This part carries the pivot of a switch blade and leads its 30 A on to a fuse clip. Datum: the pivot axis at the blade's mid-thickness; x runs toward the fuse, y along the axis.

- Blade: 2.28 mm thick, with an 18 mm round eye. A spring presses it toward −y with 40 N, and the current crosses on that face.
- Pivot pin: its 4.5 mm end is fixed in this part.
- Insulating base: a flat seat 18.2 mm wide, 18 mm below the axis. M5 threads at x = 26 and 52; a 3 mm locating pip at (15, 4.5).
- Fuse clip: fixed at x = 52, underside 16.1 mm below the axis.
- A crossbar swings past 14.9 mm from the axis.
- Upward load at the pivot: 26 N in normal opening with dry contacts, 395 N if the blade welds in its jaw and the operator pulls 150 N.
- 9,000 a year.

One piece of 1.9 mm copper joins pivot and fuse clip, so the current crosses no extra joint. It is blanked, bent on a multi-slide and silver plated.

The foot is 18 mm wide and fits the base's seat. With the pip's hole, that keeps the blade in line with its jaw. The ear is bent up so that its inner face stands 1.14 mm from the datum, half the blade's thickness, which centres the blade. Its round top matches the blade's 18 mm eye.

Bending the ear from the middle of the foot leaves a neck beside it, 8.2 × 1.9 = 15.7 mm². At 1.9 A/mm² that suits the current, and normal opening stresses it to 26 × 12 / 5 = 62 MPa.

The welded case is not met. There the neck would see 395 × 12 / 5 = 950 MPa, so the copper bends. A deeper neck alone won't do: at the edge of the first screw's head, 21 mm from the axis, the full 18 mm foot would still see 395 × 21 / 10.8 = 770 MPa. Before the part is made, it needs something that holds the foot down under the ear against the 395 N.

CAD program (build123d, mm):

```python
"""Support. Carries the blade's pivot on its ear and the line-side fuse clip on its foot.
Here z = 0 is the foot's underside, 18 below the pivot axis; x and y are the brief's."""

from build123d import *

M5_CLEAR = 5.5
DECK = 15
BAR_T = 1.9
STRAP_W = 18
PIVOT_X = 186
PIVOT_Z = 33
PIVOT_EYE = 9
BLADE_T = 2.28
SUPPORT_X = PIVOT_X + 26
PIP_D = 3
SUPPORT_PIP = (PIVOT_X + 15, 4.5)
LINE_CLIP = 238  # the fuse clip's screw, 52 from the pivot
PIVOT_RIVET_TAIL = (4.5, BAR_T)


def strip(corners, t, radii=None):
    """The section of a bent strip, from the corners of its middle line; inner radii of one thickness unless given."""
    with BuildSketch() as section:
        for side in (Side.LEFT, Side.RIGHT):
            with BuildLine():
                FilletPolyline(*corners, radius=[r + t / 2 for r in radii or [t] * (len(corners) - 2)])
                offset(amount=t / 2, side=side)
            make_face()
    return section.sketch


def flange(a, b, t, height, lip=0, radius=None):
    """A flange bent up to the right of the edge a-b of a plate on z = 0, with an outward lip if given; inner radii of one thickness unless given."""
    along, radius = Vector(b) - Vector(a), radius or t
    wall = radius + t / 2
    top = [(wall, height - t / 2), (radius + lip, height - t / 2)] if lip else [(wall, height)]
    with BuildPart() as part:
        with BuildSketch(Plane(Vector(a), x_dir=along.cross(Vector(0, 0, 1)), z_dir=-along)):
            add(strip([(-1, t / 2), (wall, t / 2), *top], t, [radius] * len(top)))
        extrude(amount=-along.length)
    return part.part


root, end, rise = BAR_T - BLADE_T / 2, LINE_CLIP - PIVOT_X + 7, PIVOT_Z - DECK
with BuildPart() as support:
    with BuildSketch():
        Polygon((-PIVOT_EYE, root), (PIVOT_EYE + 3, root), (PIVOT_EYE + 3, -STRAP_W / 2), (end, -STRAP_W / 2), (end, STRAP_W / 2), (-PIVOT_EYE, STRAP_W / 2), align=None)
        with Locations((SUPPORT_X - PIVOT_X, 0), (LINE_CLIP - PIVOT_X, 0)):
            Circle(M5_CLEAR / 2, mode=Mode.SUBTRACT)
        with Locations(Vector(SUPPORT_PIP) - (PIVOT_X, 0)):
            Circle(PIP_D / 2 + 0.05, mode=Mode.SUBTRACT)
    extrude(amount=BAR_T)
    add(flange((-PIVOT_EYE, root), (PIVOT_EYE, root), BAR_T, rise))
    with BuildSketch(Plane.XZ.offset(BLADE_T / 2)), Locations((0, rise)):
        Circle(PIVOT_EYE)
    extrude(amount=BAR_T)
    with Locations(Plane.XZ), Locations((0, rise)):
        Hole(PIVOT_RIVET_TAIL[0] / 2 + 0.05)

result = support.part
```
